- The upright bearing housing at the end of a dolly arm, in which a wheel's kingpin turns.
- Datum: the kingpin's axis, at the arm's mid-height.
- Two flanged bushes, 34 mm outside, enter 24 mm from above and below. Their 42 mm flanges lie on the end faces, 45 mm above and below the datum.
- The arm is a steel box section, 50 mm wide and 90 mm high, and ends 23 mm from the axis.
- An 8 mm hardened dowel stands out below, 26 mm from the axis on the side away from the arm. It stops or locks the steering and is held over 16 mm.
- The wheel's carrier swings round the boss, 60 mm from the axis. Its two plates pass 2 mm below the boss and 2.6 mm above it.
- Load: 1.3 kN at the tyre, 136 mm to the side.
- 160 a year.

The tyre's offset gives 1.3 × 136 = 177 N m, which the two bushes take as a couple. Their middles are 66 mm apart, so each carries 2.7 kN, or 3.7 MPa on a 30 × 24 mm bearing area.

I turn the boss from S235 bar, because it is welded to the arm. The outside is 68 mm. A flat milled 23 mm from the axis is then 50 mm wide, the same as the arm, and leaves 6 mm of wall beside the bore.

The same diameter leaves 4 mm of steel outside the dowel and 5 mm inside it. The dowel's hole is reamed to 7.98 mm for a press fit. A hole that ended at 16 mm would leave no room for the reamer's tapered tip, and the dowel would stop short. So I drill it 7.8 mm wide and 20 mm deep, and ream the first 16 mm.

Both ends of the 34 mm bore have a 0.5 mm chamfer to start the bushes. The arm is welded on only 6 mm away. The heat can pull a finished bore further out of true than the 0.025 mm that an H7 seat allows, so I turn it to 33.5 mm first, and it is bored out to 34 H7 and chamfered after welding. The program shows it finished.

Sideways the boss stays 26 mm inside the swinging carrier. The carrier's plates pass only 2 mm from the end faces, so the weld is ground flush there.

CAD program (FreeCAD, mm):

```python
"""Kingpin boss."""

import FreeCAD as App
import Part
from FreeCAD import Vector

ARM_H = 90
BOSS_D, BOSS_FLAT = 68, 23
BUSH_D = 34  # turned to 33.5, and bored out to 34 H7 after welding
LOCK_DOWEL_R = 26
LOCK_DOWEL_DEPTH = 16
LOCK_DOWEL_HOLE = 7.98
LOCK_DOWEL_DRILL = (7.8, 20)  # (diameter, depth), with room for the reamer's tip


def holes(shape, d, depth, points):
    """Cut holes that start at the points and run up."""
    return shape.cut([Part.makeCylinder(d / 2, depth, p) for p in points])


base = Vector(0, 0, -ARM_H / 2)
boss = Part.makeCylinder(BOSS_D / 2, ARM_H, base).cut(Part.makeCylinder(BUSH_D / 2, ARM_H, base))
bore_edges = [e for e in boss.Edges if isinstance(e.Curve, Part.Circle) and abs(e.Curve.Radius - BUSH_D / 2) < 1e-6]
boss = boss.makeChamfer(0.5, bore_edges)

# the arm is welded to this flat
boss = boss.cut(Part.makeBox(BOSS_D - BOSS_FLAT, 2 * BOSS_D, 2 * ARM_H, Vector(-BOSS_D, -BOSS_D, -ARM_H)))

boss = holes(boss, *LOCK_DOWEL_DRILL, [Vector(LOCK_DOWEL_R, 0, -ARM_H / 2)])
boss = holes(boss, LOCK_DOWEL_HOLE, LOCK_DOWEL_DEPTH, [Vector(LOCK_DOWEL_R, 0, -ARM_H / 2)])

result = boss
Part.show(result)
```
